This upright shaft turns the prize ring at 6 rpm. Heights are from the underside of the lower bearing.

- Bearings: two 6001 (12 bore, 8 wide), the upper one's underside at 228.5, give or take a little because the column is welded. The lower one takes all the weight.
- Below: a coupling with an 8 mm bore from −30 to −18 and an M4 set screw at −23.5.
- Above: a drive collar, 10 mm bore, from 241.5 to 250, with an M4 set screw at mid-height. Then a hub, 10 mm bore, from 251 to 267, free to slip on a 1 mm cork washer that lies on the collar. It is pressed down with 330 N by a washer and springs 3.2 high in all and an M8 lock nut 9.2 high.
- Loads: 2.5 N m of torque, and 30 N acting 163 mm off the axis at the hub.

500 a year, indoors.

Everything fits from one end or the other, so the diameters step down both ways from a 15 mm body: 12 and 8 below, 12, 10 and M8 above. The body stays as bright bar of stainless 303, and each end is turned in a collet. Length is 310 mm.

The body's lower shoulder rests on the lower bearing, whose seat is 12.01 mm for a press fit. The upper seat is 11.96 mm and its shoulder stops 1 mm short, so that bearing finds its own height and is bonded there.

Bending at the 10 mm neck: 30 N × 163 mm = 4.9 N m gives about 50 MPa. Torque at the 8 mm tail gives 25 MPa. The clamp puts 11 MPa in the 6.2 mm thread relief.

The neck ends 1 mm below the hub's top, so the nut presses the hub and not the shoulder. Two milled flats, 0.5 mm deep, take the set screws.

CAD program (build123d, mm):

```python
"""Ring shaft, upright. z = 0 is its foot, 29 below the underside of the lower bearing."""

from build123d import *

BRACKET_T = 2
DECK_Z = 815
PEDESTAL_H = 200
COLUMN_Z = DECK_Z + PEDESTAL_H + BRACKET_T
COLUMN_H = 215
END_PLATE_T = 6
DISH_Z = COLUMN_Z + COLUMN_H + 2 * END_PLATE_T
DISH_T = 1.5
BEARING_BORE = 12
BEARING_W = 8
PILOT_H = 4
LOWER_BEARING_Z, UPPER_BEARING_Z = COLUMN_Z + PILOT_H - BEARING_W, DISH_Z + DISH_T - PILOT_H
COUPLING_Z = 965
COUPLING_L = 30
COUPLING_SCREW = 5.5
SHAFT_Z, SHAFT_TAIL_D, SHAFT_TAIL_L, SHAFT_BODY_D, SHAFT_NECK_D, SHAFT_THREAD, SHAFT_TOP = 984, 8, 19, 15, 10, 8, 1294
END_FLOAT, SLIP_FIT, FLAT_DEPTH = 1, 0.04, 0.5
COLLAR_Z = 1254.5
COLLAR_H = 8.5
FRICTION_T = 1
HUB_Z = COLLAR_Z + COLLAR_H + FRICTION_T
HUB_H = 16
FORE = (0, -1, 0)
RIGHT = (1, 0, 0)


def top(z=0):
    """Sketch plane of (x, y)."""
    return Plane.XY.offset(z)


def front(y=0, datum=0):
    """Sketch plane of (x, height), facing -Y; the piece's origin lies at the height datum."""
    return Plane((0, y, -datum), RIGHT, FORE)


def circles(plane, points, d):
    with BuildSketch(plane) as sketch:
        with Locations(*points):
            Circle(d / 2)
    return sketch.sketch


def rectangles(plane, points, size, corner=0):
    with BuildSketch(plane) as sketch:
        with Locations(*points):
            RectangleRounded(*size, corner) if corner else Rectangle(*size)
    return sketch.sketch


def between(plane, us, vs, corner=0):
    """A rectangle by its limits."""
    return rectangles(plane, [(sum(us) / 2, sum(vs) / 2)], (abs(us[1] - us[0]), abs(vs[1] - vs[0])), corner)


def rim(part, z, d):
    """The circular edge of that diameter at that height."""
    return part.edges().filter_by(GeomType.CIRCLE).filter_by(lambda e: abs(e.radius - d / 2) < 0.001 and (e.arc_center - Vector(0, 0, z)).length < 0.001)


def step(d, z0, z1, mode=Mode.ADD):
    """One diameter of a round piece."""
    extrude(circles(top(z0), [(0, 0)], d), z1 - z0, mode=mode)


LEAD_IN = 0.5
JOURNAL_D = BEARING_BORE + 0.01  # k6
SHAFT_STEPS = [  # diameter, and its upper end above the shaft's foot
    (SHAFT_TAIL_D - SLIP_FIT, SHAFT_TAIL_L),
    (JOURNAL_D, LOWER_BEARING_Z + BEARING_W - SHAFT_Z),
    (SHAFT_BODY_D, UPPER_BEARING_Z - END_FLOAT - SHAFT_Z),
    (BEARING_BORE - SLIP_FIT, COLLAR_Z - SHAFT_Z),  # the upper bearing finds its own height on the welded column, and is bonded there
    (SHAFT_NECK_D - SLIP_FIT, HUB_Z + HUB_H - 1 - SHAFT_Z),
    (SHAFT_THREAD, SHAFT_TOP - SHAFT_Z),
]
SHAFT_RELIEF, FLAT_L = (6.2, 2.5), 6
SHAFT_FLATS = [(SHAFT_TAIL_D / 2 - FLAT_DEPTH, COUPLING_Z + COUPLING_L - COUPLING_SCREW - SHAFT_Z), (SHAFT_NECK_D / 2 - FLAT_DEPTH, COLLAR_Z + COLLAR_H / 2 - SHAFT_Z)]

ends = [0] + [z for _, z in SHAFT_STEPS]
with BuildPart() as part:
    for (d, z1), z0 in zip(SHAFT_STEPS, ends):
        step(d, z0, z1)
    for k, end in ((0, 0), (1, 1), (3, 4), (4, 5), (5, 6)):
        chamfer(rim(part, ends[end], SHAFT_STEPS[k][0]), 0.3 if k == 3 else LEAD_IN)
    revolve(between(Plane.XZ, (SHAFT_RELIEF[0] / 2, SHAFT_THREAD), (ends[5], ends[5] + SHAFT_RELIEF[1])), Axis.Z, mode=Mode.SUBTRACT)
    for y, z in SHAFT_FLATS:
        extrude(rectangles(front(-y), [(0, z)], (SHAFT_BODY_D, FLAT_L)), 2, mode=Mode.SUBTRACT)

result = part.part
```
